We need 300 a year of the fixed member of a vacuum valve's hand screw. It turns the screw's rotation into a 6.35 mm stroke and keeps the stem from turning. Depths are below the bonnet's inner face.

- Bonnet: 304 stainless, 17.5 H7 bore, 7.95 mm up from that face. A knob comes down to 0.9 mm above its top.
- Screw: 17-4PH, 3/8-16 UNC from 3.2 mm above an 11.5 mm collar with edges broken 0.2 mm. When open, the collar's top must stop 6.55 mm deep.
- Stem: 316LN hexagon, 14.94 mm across flats, top 12.7 mm deep when open, 19.05 mm when shut. A 14.5 mm nut sits on it.
- Room: a bellows bore of 21.5 mm, down to the stem's foot at 27.15 mm.
- Load: up to 5 N m and 4.2 kN, either way.
- Greased, in air, worked daily, baked at 200 °C.

Screw and stem are stainless and slide in it under load, so this part is aluminium bronze, which doesn't gall on them. It also expands much like the 304 bonnet, so a press fit survives the bake. It is turned from bar, tapped and broached.

The guide is a 20 mm sleeve inside the bellows, as the knob leaves no room above.

Of 14.5 mm of thread 11.3 mm is engaged when open, and 4.2 kN shears it at about 28 MPa (151 mm²).

The hexagon is 15 mm across flats, over a 15.2 mm pilot bore, so the broach cuts only the corners, and runs out into a 17.6 mm relief. The floor above stops the collar: 4.2 kN on 25 mm² is about 165 MPa, to be proof tested.

Closing thrust goes through the sleeve's shoulder into the bonnet. The 17.55 js7 neck, 0.02 to 0.06 mm tight, has to hold the torque and the pull of opening.

The model, in CadQuery:

```python
"""Threaded bush, built upwards from the sleeve's lower end, 26.55 mm below the bonnet's inner face.

FLANGE_Z, BONNET_Z and BUSH_Z are heights in the valve.
"""

import cadquery as cq

LEAD_IN = 0.4
FLANGE_Z = 65.5
FLANGE_T = 6.5
REGISTER_DEPTH = 1.25
NIP = 0.15  # gap between the valve's body flange and the bonnet
BONNET_T = 9.2
BONNET_Z = FLANGE_Z + FLANGE_T + NIP
THREAD_D = 9.525
BUSH_SEAT, BUSH_CHAMFER = 17.5, 0.7
BUSH_D = BUSH_SEAT + 0.05  # press fit; bronze and 304 grow alike in a bake, and the sleeve's shoulder takes the thrust
BUSH_THREAD_L, SLEEVE_D = 14.5, 20
GUIDE_AF, GUIDE_PILOT, GUIDE_DEPTH = 15, 15.2, 20  # the hexagon in the sleeve guides and keys the stem
CHIP_ROOM_D, CHIP_ROOM_W = 17.6, 4  # the broach runs out here
BUSH_L = GUIDE_DEPTH + BUSH_THREAD_L
BUSH_Z = BONNET_Z + BONNET_T - BUSH_L
SLEEVE_L = BONNET_Z + REGISTER_DEPTH - BUSH_Z

chip_room = (
    cq.Workplane("XY", origin=(0, 0, GUIDE_DEPTH - CHIP_ROOM_W))
    .circle(CHIP_ROOM_D / 2)
    .extrude(CHIP_ROOM_W)
)
pilot = cq.Workplane("XY").circle(GUIDE_PILOT / 2).extrude(GUIDE_DEPTH)
hexagon = (
    cq.Workplane("XY")
    .polygon(6, GUIDE_AF, circumscribed=True)
    .extrude(GUIDE_DEPTH)
    .rotate((0, 0, 0), (0, 0, 1), 30)
)

bush = (
    cq.Workplane("XY")
    .circle(SLEEVE_D / 2)
    .extrude(SLEEVE_L)
    .faces(">Z")
    .workplane()
    .circle(BUSH_D / 2)
    .extrude(BUSH_L - SLEEVE_L)
    .faces(">Z")
    .edges()
    .chamfer(BUSH_CHAMFER)
    .faces("<Z")
    .edges()
    .chamfer(LEAD_IN)
    .faces(">Z")
    .workplane()
    .hole(THREAD_D)
    .cut(chip_room)
    .cut(pilot)
    .cut(hexagon)
)

result = bush
```
